Between the low-voltage and high-voltage coils of a dry-type transformer there is a 35 mm gap. This part divides it, so that no straight path through air joins the two windings.

- Datum: the common axis and lower end of the coil set, which is 850 mm high.
- The low-voltage coil ends at radius 181 mm; the high-voltage coil begins at 216 mm.
- At the rear a low-voltage lead, a flat bar 80 mm wide with its outer face 191 mm from the axis, reaches radius 195 mm at its edges. At the front a high-voltage lead comes in to 210 mm.
- Cooling air must rise on both faces, in ducts 12 to 19 mm wide. Upright sticks in both ducts hold the part in place; the inner ring leaves 60° free at the rear for the lead.
- The turns of both coils stop 25 mm short of both ends of the set. The low-voltage lead runs on past the upper end and turns out over the part in a bend, 5 to 14 mm above it; the high-voltage lead leaves past the lower end. Support blocks bear on the ends.
- High-voltage impulse level: 20 kV.
- One per phase, 300 a year.

The barrier is a plain tube of insulation, wound over the sticks on the finished low-voltage coil and impregnated with the whole set. Winding it in place gives a closed wall with no seam for a spark to find.

It has an outer radius of 200 mm and a 3 mm wall. That splits the gap into two equal ducts: 197 − 181 = 16 mm inside and 216 − 200 = 16 mm outside. Both are within the range for air, and one depth of stick suits both. As drawn, the wall stays 2 mm clear of the low-voltage lead and 10 mm clear of the high-voltage one.

The sticks alone don't give that shape at the rear. Over the 60° without sticks a taut wrap would pull flat onto the low-voltage lead, up to 197 − 191 = 6 mm inside its circle. Before the barrier is wound, a glass-fibre strip must be laid along the lead, with its outer face rounded to radius 197 mm: 6 mm thick in the middle and 2 mm at the edges of the bar.

The tube runs the full 850 mm. It therefore stands 25 mm past the turns at each end, and a discharge between them would have to go round that edge instead of straight across. The wall does not screen the low-voltage lead where it crosses over the upper edge. There the insulation rests on distance: about 35 mm of air to the nearest high-voltage turn, or 0.6 kV a mm at the impulse level. It also ends level with the coils, against the support blocks.

The part in build123d (millimetres):

```python
"""Barrier."""

from build123d import *

COIL_H = 850
DUCT = 16
TUBE_R = 125
BARRIER_WALL = 3
LV_BUILD = 8
LV_BORES = [TUBE_R + k * (LV_BUILD + DUCT) for k in range(3)]
LV_R = LV_BORES[-1] + LV_BUILD
BARRIER_R = LV_R + DUCT + BARRIER_WALL
ON_BASE = (Align.CENTER, Align.CENTER, Align.MIN)
radius = BARRIER_R
wall = BARRIER_WALL
length = COIL_H

with BuildPart() as part:
    Cylinder(radius, length, align=ON_BASE)
    Hole(radius - wall)

result = part.part
```
